The hollow torso of a patrol robot needs a bottom that joins its walls and bolts it down, 200 a year. Seen from the centre, the walls are 2 mm aluminium, 492 × 376 mm inside at their lower edge, and are welded on; they lean inward, by 26° at the ends and 19° along the sides, and their slanted corners are bent to a 14 mm inside radius. Four posts with flat 14 mm heads support the floor at (±172, ±125) mm, and an M6 bolt comes up through each; a person leaning on the head loads each bolt with up to 175 N. A foam seal 5 mm wide, 408 × 304 mm inside, presses against the underside to keep rain out. Cables and two hands have to pass through the middle, where the cover below is open over 300 × 200 mm.

This is a flat frame: solid where posts, walls and seal touch it, open elsewhere. It is laser-cut from 3 mm 5052, the alloy of the walls, so it welds to them.

The outline is 494 × 378 mm with 16 mm corners. That is 1 mm beyond the walls' inside along the straight edges, so each wall stands half on the floor's edge there and the step outside takes the weld bead. Round the walls' slanted corners the margin shrinks to about 0.02 mm, less than the 0.3 mm broken off the floor's edges, so the wall has no seat there and the bead bridges a gap of up to 0.3 mm.

The opening repeats the 300 × 200 mm of the cover below, so no edge stands in the way of cables. About 54 mm of sheet remains between it and the seal at each end, and 52 mm along the sides, so the seal has an unbroken flat face.

The bolts come from below into a closed torso, where nobody can hold a nut. Four 8.75 mm holes therefore take pressed-in M6 nuts, whose bodies sit on the floor's upper face, so the bolts pull them into the sheet.

The part in CadQuery (millimetres):

```python
"""Torso floor."""

import cadquery as cq

SIDES = (-1, 1)
CORNERS = [(sx, sy) for sx in SIDES for sy in SIDES]
CLINCH = {4: (5.4, 7.9, 2), 5: (6.4, 8.7, 2), 6: (8.75, 11.05, 4)}  # self-clinching nuts: hole, body, height
EDGE_BREAK = 0.3  # panels too large for the tumbler are brushed to this on both faces while they are flat
WAIST_HOLE = (300, 200, 20)
PILLARS = [(sx * 172, sy * 125) for sx, sy in CORNERS]
TORSO_FLOOR_T = 3
TORSO_R = 14
TORSO_FOOT = (492, 376)


def break_edges(panel, size):
    """Chamfer the outline and the windows of the panel being built. Round holes stay square, for nuts and seals seat in them."""
    return panel.faces("|Z").edges().filter(lambda edge: not edge.IsClosed()).chamfer(size)


window = (
    cq.Workplane("XY")
    .rect(WAIST_HOLE[0], WAIST_HOLE[1])
    .extrude(TORSO_FLOOR_T)
    .edges("|Z")
    .fillet(WAIST_HOLE[2])
)

floor = (
    cq.Workplane("XY")
    .rect(TORSO_FOOT[0] + 2, TORSO_FOOT[1] + 2)
    .extrude(TORSO_FLOOR_T)
    .edges("|Z")
    .fillet(TORSO_R + 2)
    .cut(window)
    .faces(">Z")
    .workplane(origin=(0, 0, TORSO_FLOOR_T))
    .pushPoints(PILLARS)
    .hole(CLINCH[6][0])
)

result = break_edges(floor, EDGE_BREAK)
```
